Design the fixed pole at the top of a pull solenoid. All heights are measured down from the underside of the steel plate that holds it.

- The plate is 2.5 mm thick, with a 16 mm hole countersunk 0.7 mm below. There is free room above it.
- Below the plate the pole stands in a brass sleeve of 14.2 mm bore.
- The plunger rises toward it: Ø13.9, with a cone that narrows at 20° to the axis, down to a flat tip of Ø8.5.
- A rubber stop, Ø8.5 × 8 with a 2.5 mm bore, is glued into the pole. The tip lands on it 5.7 mm below the plate. The rubber may give 2.3 mm before steel meets steel, and it bulges as it does.
- Magnetic pull is about 40 N downward; the landing strikes upward.
- Air trapped by the plunger must escape.
- 3,000 a year.

It must carry flux and take blows, so it is turned from mild steel bar and zinc plated.

The body is Ø13.9, the plunger's own size, and clears the sleeve by 0.15 mm all round. Its lower end is a hollow cone at the plunger's 20°, with a mouth of 12.8 mm. The mouth lies 9.3 mm below the plate, which leaves the plunger 2.3 mm of travel from touching the rubber to where the cones meet.

Behind the cone is a 10 mm pocket, which gives the rubber 0.75 mm all round to bulge. Only its foot is centred, in a seat 9 mm wide and 1 mm deep. A 2 mm bore through the top lets the air out.

The pole is pressed into the plate from above. The Ø19 flange carries the 40 N of pull. The landing pushes the other way, against the press fit, so the shoulder below the plate is turned with 0.3 mm of extra metal and staked into the countersink.

CAD program (build123d, mm):

```python
"""Pole, drawn as staked. Its mouth is at z = 0 and the plate's underside at z = 9.3; z points up. The small bore lets the air out."""

import math
from build123d import *

HUB_PIVOT_Z = 116
TIPS_MEET = 27.8
COLLAR_DOWN = -8.5
BARREL_Z = 150
SEAT_H = 96.5
BREAK = 0.3
HUB_H = 16
HUB_PILOT_H = 3
PLUNGER_D = 13.9
PLUNGER_L = 100.5
CONE_ANGLE = 20
CONE_TIP_D = 8.5
PLATE_T = 2.5
TOP_PLATE_HOLE = 16
PRESS = 0.04
STAKE, STAKE_STOCK = 0.7, 0.3  # the pole is staked into the plate's countersink, against the plunger's blow
POLE_D, POLE_FLANGE_D, POLE_FLANGE_H, POLE_MOUTH_D, CONE_GAP, BLEED_D = 13.9, 19, 1.5, 12.8, 2.3, 2
STOP_L = 8
POCKET_D, STOP_SEAT_D, STOP_SEAT_H = 10, 9, 1  # the stop is centred at its foot, and has room to bulge
SHUT = TIPS_MEET + COLLAR_DOWN  # lift of the plunger as it lands on the stop
DISC_Z = HUB_PIVOT_Z + HUB_H / 2
PLUNGER_Z = DISC_Z - HUB_PILOT_H
TOP_PLATE_Z = BARREL_Z + SEAT_H
STOP_Z = PLUNGER_Z + PLUNGER_L + SHUT
CONE_L, CONE_ENTRY, POLE_CONE_L = [(wide - narrow) / 2 / math.tan(math.radians(CONE_ANGLE))
                                   for wide, narrow in ((PLUNGER_D, CONE_TIP_D), (POLE_MOUTH_D, CONE_TIP_D), (POLE_MOUTH_D, POCKET_D))]
POLE_Z = STOP_Z + CONE_GAP - CONE_ENTRY


def half_section(points):
    """The outline of a round piece, from (radius, height) corners."""
    with BuildSketch(Plane.XZ) as section:
        with BuildLine():
            Polyline(*points, close=True)
        make_face()
    return section.sketch


def pole_levels():
    """Heights on the pole: the seats of the stop and of the plate, the flange and the top."""
    seat = TOP_PLATE_Z - POLE_Z
    return STOP_Z + STOP_L - POLE_Z, seat, seat + PLATE_T, seat + PLATE_T + POLE_FLANGE_H


def pole_shoulder(staked):
    """Radii and heights of the shoulder under the plate, as turned or as staked."""
    seat, spigot = pole_levels()[1], (TOP_PLATE_HOLE + PRESS) / 2
    if staked:
        return [(POLE_D / 2, seat), (spigot + STAKE, seat), (spigot, seat + STAKE)]
    return [(POLE_D / 2, seat - STAKE_STOCK), (spigot - BREAK, seat - STAKE_STOCK), (spigot, seat - STAKE_STOCK + BREAK)]


staked = True

floor, _, flange, top = pole_levels()
body, spigot = POLE_D / 2, (TOP_PLATE_HOLE + PRESS) / 2
with BuildPart() as pole:
    revolve(half_section([(POLE_MOUTH_D / 2, 0), (body - BREAK, 0), (body, BREAK), *pole_shoulder(staked), (spigot, flange), (POLE_FLANGE_D / 2, flange),
                          (POLE_FLANGE_D / 2, top), (BLEED_D / 2, top), (BLEED_D / 2, floor), (STOP_SEAT_D / 2, floor), (STOP_SEAT_D / 2, floor - STOP_SEAT_H),
                          (POCKET_D / 2, floor - STOP_SEAT_H), (POCKET_D / 2, POLE_CONE_L)]), Axis.Z)

result = pole.part
```
